A robot's wheel axle has to be held down in its bracket, and the same piece must take the wheel's spring. Datum is the axle's centre.

The axle's upper flat is 5 mm above it and about 6.4 mm wide. The bracket is 16 mm wide, reaches 19 mm ahead and behind, and ends 0.3 mm below the flat. It has M5 threads 13 mm ahead of and behind the axle; tighten to 5 kN each.

The spring, 16 mm across, stands 31 mm behind the axle round a fixed upright 8 mm shank. A post below and a 13 mm sleeve above stop the travel, 5 mm each way. Everything swings 1.8 degrees about a pivot 120 mm ahead of and 13 mm below the axle. The stops give up to 105 N. We build 4,000 a year.

Screw tension decides the thickness, since the spring and stops load it lightly. The plate bridges the axle's flat, with each screw about 9.8 mm beyond the flat's edge. That bends it with 5 kN x 9.8 mm = 49 N m. At 16 x 10 mm this is 184 MPa, below the 235 MPa yield of S235. An 8 mm plate would reach 287 MPa and stay bent.

So it is a flat bar shape, laser cut from 10 mm plate, drilled and zinc plated. It is 62 mm long: 2 mm past the bracket in front, and 2 mm past the spring behind.

The tail's eye is 10.5 mm. As the arm swings, the plate's top shifts about 0.9 mm across the fixed shank, and the eye leaves 1.25 mm all round. It still leaves a rim for the 13 mm sleeve to strike.

The model, in FreeCAD:

```python
"""Axle clamp. Its tail is the seat of the wheel's spring, and moves between the two stops.

y runs forward from the axle's centre; z = 0 is the plate's underside, on the axle's flat, 5 mm above that centre.
"""

import FreeCAD as App
import Part
from FreeCAD import Vector

BRACKET_T = 16
TOWER_L = 38
CLAMP_SCREW_Y = (-13, 13)
CLAMP_T = 10
CLAMP_EYE = 10.5
SPRING_Y = -31
SPRING_D = 16
CLEAR = {3: 3.4, 4: 4.5, 5: 5.5, 6: 6.6}

front, rear = TOWER_L / 2 + 2, SPRING_Y - SPRING_D / 2 - 2
clamp = Part.makeBox(BRACKET_T, front - rear, CLAMP_T, Vector(-BRACKET_T / 2, rear, 0))
corners = [
    e for e in clamp.Edges
    if e.BoundBox.ZLength > CLAMP_T / 2
]
clamp = clamp.makeFillet(3, corners)

holes = [Part.makeCylinder(CLEAR[5] / 2, CLAMP_T, Vector(0, y, 0)) for y in CLAMP_SCREW_Y]
holes.append(Part.makeCylinder(CLAMP_EYE / 2, CLAMP_T, Vector(0, SPRING_Y, 0)))
clamp = clamp.cut(holes)

result = clamp
Part.show(result)
```
